Close off the belt drive on each side of the robot. Datum: midway between the two roller axes, y along the robot, z up, x outward from the side plate's rim.

- Rim: y = ±174.5, z = -29.5 to 30, ends rounded at 29 mm; between y = ±90 the top drops to 27.5.
- Posts: 7 mm across, tops at x = 16, at y = ±83, z = 6, with pilots for 3.5 mm screws.
- Pulleys at y = ±145.3. The 16 mm belt runs from x = 10 to 26, 23.4 mm from their axes; its 2.5 mm teeth must not jump. A pulley flange of radius 24.2 spans x = 26.5 to 28, and another, of radius 25.3, spans x = 8 to 9.5.
- Axles, 7.94 mm, end at x = 29.1 and need holding; belt pull loads each with up to 135 N toward the middle.
- Room: x up to 50; another cover starts at z = 35.

It must fill and drain quickly, yet keep out an 8.6 mm finger. Sun, pool water, knocks. 40,000 a year.

Sun and knocks point to ASA, moulded as one open-backed shell with its face at x = 32. The side walls are 2.3 mm thick; the face is 2.5 mm over the pulleys and 2 mm between them, where it is sunk. A bevel rounds off the face, and coves inside keep the wall even there.

Two sockets fit over the posts. One is round and locates the cover; the other is slotted 0.7 mm each way, so that scatter between the mouldings can't jam it, while it still stops the cover turning. Hubs with 8.2 mm bores hold the axle ends over about 5.7 mm: 135 / (7.94 x 5.7) = 3.0 MPa.

Three ribs round each pulley stand at radius 24.9. That is 1.5 mm from the belt, less than a tooth's height, and 0.7 mm clear of the outer flange; the ribs stop 1 mm short of the inner one. At the other end they run on into the face, to x = 30. Ribs that ended level with the outer flange, at x = 28, would stop short of the cove behind them and catch the mould's core there by 0.5 to 1.3 mm. Slots below, vents on top and slits in the noses pass water and air. The widest is just under 8 mm. Their edges lean by 3.5 degrees, where the mould's halves shut on each other.

The model, in build123d:

```python
"""Belt cover, drawn in its place on the robot: the brief's datum lies at x = 141, y = 0, z = 42."""

import math
from functools import cache
from build123d import *

WALL, THIN = 2.5, 2.0
DRAFT, DEEP_DRAFT = math.tan(math.radians(1)), math.tan(math.radians(0.7))
SHUT_DRAFT = math.tan(math.radians(3.5))  # on the edges of openings, where the mould's halves shut on each other
RIB_FILLET = 0.9
CLEAR = {2.2: 2.5, 2.9: 3.2, 3.5: 3.8, 3: 3.4, 4: 4.4}
BELT_PLAY = 0.3  # each axis stands this much past its belt's length: the fitted belts take up the running play, and pull
ROLLER_Y, ROLLER_R = 145 + BELT_PLAY, 42
ROLLER_Z = ROLLER_R
BELT_CASE = [(-174.5, 12.5, 29), (174.5, 12.5, 29), (174.5, 72, 29), (100, 72, 6), (90, 69.5, 6), (-90, 69.5, 6), (-100, 72, 6), (-174.5, 72, 29)]
BELT_FACE = [*BELT_CASE[:3], (94, 72, 6), (84, 64.5, 6), (-84, 64.5, 6), (-94, 72, 6), BELT_CASE[-1]]  # the bevel widens between the noses
BELT_FIELD = [(-84, 74), (-108, 42, 30), (-84, 10), (84, 10), (108, 42, 30), (84, 74)]  # and the face is sunk there
BELT_SEAM_X, BELT_COVER_X, BELT_POST_X, BELT_SCREWS = 141, 173, 157, [(-83, 48), (83, 48)]
BELT_WELL_D, BELT_SLOT = 8, 0.7  # the cover's second socket is a slot, this much longer each way
PULLEY_GUARD_R = 24.9
DRAIN_Y = 42
AXLE_BORE = 8.2
HUB_X = 163
LONG_X = (150.5, 167.5)
O = Vector(0, 0, 0)
X = Vector(1, 0, 0)
Z = Vector(0, 0, 1)
SIDE, FRONT = Plane.YZ, Plane.XZ  # heights along +x and along -y
CUT = Mode.SUBTRACT


def outline(corners, grow=0.0, height=0.0):
    """A closed outline through corners (u, v) or (u, v, radius), grown outward."""
    points = [Vector(c[0], c[1], height) for c in corners]
    hand = math.copysign(1, sum(p.cross(q).Z for p, q in zip(points, points[1:] + points[:1])))
    bends = []
    for corner, before, here, after in zip(corners, points[-1:] + points[:-1], points, points[1:] + points[:1]):
        a, b = (here - before).normalized(), (after - here).normalized()
        here += (a + b).cross(Z) * (hand * grow / (1 + a.dot(b)))
        angle = math.atan2(a.cross(b).Z, a.dot(b))
        radius = max(corner[2] + grow * math.copysign(1, angle * hand), 0.3) if len(corner) > 2 and corner[2] else 0
        leg = radius * math.tan(abs(angle) / 2)
        bends.append((here - a * leg, a, here + b * leg, radius))
    edges = []
    for (start, way, end, radius), following in zip(bends, bends[1:] + bends[:1]):
        if radius:
            edges.append(Edge.make_tangent_arc(start, way, end))
        edges.append(Edge.make_line(end, following[0]))
    return Wire(edges)


def oblong(u0, u1, v0, v1, radius=0.0):
    return [(u0, v0, radius), (u1, v0, radius), (u1, v1, radius), (u0, v1, radius)]


def centred(width, height, radius=0.0, u=0.0, v=0.0):
    return oblong(u - width / 2, u + width / 2, v - height / 2, v + height / 2, radius)


def stepped(corners, levels, plane=Plane.XY):
    """An outline carried through levels (height, growth): drafts, bevels and steps."""
    return Solid.make_loft([plane * outline(corners, grow, height) for height, grow in levels], ruled=True)


def drafted(corners, start, end, plane=Plane.XY, draft=DRAFT, grow=0.0):
    """An extrusion that narrows from start to end."""
    if not draft:
        return Solid.extrude(plane * Face(outline(corners, grow, start)), plane.z_dir * (end - start))
    return stepped(corners, [(start, grow), (end, grow - draft * abs(end - start))], plane)


def slab(corners, start, end, plane=Plane.XY, grow=0.0):
    return drafted(corners, start, end, plane, 0, grow)


def turned(profile, at=O, way=Z):
    """A profile of (radius, height) revolved about way."""
    face = Face(Wire.make_polygon([(r, 0, h) for r, h in profile]))
    return Plane(at, z_dir=way) * Solid.revolve(face, 360, Axis.Z)


def rod(d, start, end, at=O, way=Z, draft=0.0):
    """A round pin or hole, d across at its end and wider toward its start."""
    return turned([(0, start), (d / 2 + draft * abs(end - start), start), (d / 2, end), (0, end)], at, way)


def boss(d, start, end, at=O, way=Z):
    return rod(d, start, end, at, way, DEEP_DRAFT)


def flat_at(part, axis, level):
    """The largest flat face at that level."""
    return part.faces().filter_by(axis).filter_by_position(axis, level - 0.01, level + 0.01).sort_by(SortBy.AREA)[-1]


def belt_drains(grow=0.0):
    """Drains below, air vents on top and three slits in each nose, all too narrow for a finger."""
    def slot(corners, end):
        return drafted(corners, BELT_SEAM_X - 1, end, SIDE, SHUT_DRAFT, grow + SHUT_DRAFT * (end - BELT_SEAM_X) / 3)
    slit = slot(centred(12, 2.8, 0, ROLLER_Y + 28, ROLLER_Z), 158)
    half = [*(slot(centred(7, 12, 0, DRAIN_Y + 12 * k, 13), HUB_X) for k in range(-1, 3)), slot(centred(5, 12, 0, 120, 71), 148),
            *(slit.rotate(Axis((0, ROLLER_Y, ROLLER_Z), X), -20 - 12 * k) for k in range(3))]
    return [*half, *(s.mirror(Plane.XZ) for s in half)]


def slotted(flank, y, z, slot):
    """A hole along x, from the (radius, x) of its flank, drawn out by slot both ways along y."""
    ends = [turned([(0, flank[0][1]), *flank, (0, flank[-1][1])], (0, y + shift, z), X) for shift in sorted({-slot, slot})]
    if not slot:
        return ends[0]
    return slab([*((x, z + r) for r, x in flank), *((x, z - r) for r, x in flank[::-1])], -y - slot, -y + slot, FRONT).fuse(*ends)


def belt_case(seam, shoulder, shoulder_x, face, face_x):
    """The cover's outside, or a body in its wall, by how far each is grown at the seam, the bevel and the face."""
    return Solid.make_loft([SIDE * outline(corners, grow, x) for corners, grow, x in ((BELT_CASE, seam, BELT_SEAM_X), (BELT_CASE, shoulder, shoulder_x), (BELT_FACE, face, face_x))], ruled=True)


def belt_room():
    """Coves ease the cover's wall into the bevel, and the bevel into the face"""
    face = BELT_COVER_X - WALL
    levels = [(0, -2.3, BELT_SEAM_X), (0, -2.7, face - 3.9), (0.05, -2.9, face - 3.1), (0.2, -3.15, face - 2.4), (0.8, -4.45, face - 0.6), (0.95, -4.9, face - 0.2), (1, -5.5, face)]
    between = lambda share: [[a + (b - a) * share for a, b in zip(*pair)] for pair in zip(BELT_CASE, BELT_FACE)]
    return Solid.make_loft([SIDE * outline(between(share), grow, x) for share, grow, x in levels], ruled=True)


@cache
def make_belt_cover():
    with BuildPart() as cover:
        add(belt_case(0, -0.4, BELT_COVER_X - 4.5, -4.4, BELT_COVER_X))
        add(drafted(BELT_FIELD, BELT_COVER_X + 1, BELT_COVER_X - 0.5, SIDE), mode=CUT)
        add(belt_room(), mode=CUT)
        add(belt_drains(), mode=CUT)
        # Each boss is a socket for its post: the round one locates the cover, the slotted one keeps it from turning
        for (y, z), slot in zip(BELT_SCREWS, (0, BELT_SLOT)):
            add(boss(BELT_WELL_D + 2 * THIN, BELT_COVER_X - 1, BELT_POST_X - 4, (0, y, z), X))
            add([boss(BELT_WELL_D, BELT_COVER_X, BELT_POST_X + THIN, (0, y, z), X), slotted([(CLEAR[3.5] / 2, 150), (CLEAR[3.5] / 2, 170)], y, z, slot),
                 slotted([(3.55, BELT_POST_X), (3.6, BELT_POST_X - 3.4), (4.2, BELT_POST_X - 4)], y, z, slot)], mode=CUT)
        for y in (-ROLLER_Y, ROLLER_Y):  # sockets for the axles
            add(boss(12.4, BELT_COVER_X - WALL, HUB_X, (0, y, ROLLER_Z), X))
        fillet(flat_at(cover.part, Axis.X, BELT_COVER_X - WALL).inner_wires().edges(), RIB_FILLET)
        add([turned([(0, BELT_COVER_X - WALL), (AXLE_BORE / 2, BELT_COVER_X - WALL), (AXLE_BORE / 2, HUB_X + 0.6), (AXLE_BORE / 2 + 0.6, HUB_X), (0, HUB_X)], (0, y, ROLLER_Z), X)
             for y in (-ROLLER_Y, ROLLER_Y)], mode=CUT)
        # The guards run on into the face, past the cove, so that the mould's core can leave
        guard = drafted(oblong(ROLLER_Y + PULLEY_GUARD_R, ROLLER_Y + 28, ROLLER_Z - 0.9, ROLLER_Z + 0.9), BELT_COVER_X - 2, LONG_X[0] + 1, SIDE, 0.01)
        guards = [guard.rotate(Axis((0, ROLLER_Y, ROLLER_Z), X), angle) & belt_case(-1, -1.4, BELT_COVER_X - 4.8, -4.6, BELT_COVER_X - 1) for angle in (-65, 0, 65)]
        add([*guards, *(rib.mirror(Plane.XZ) for rib in guards)])
    return cover.part


result = make_belt_cover()
```
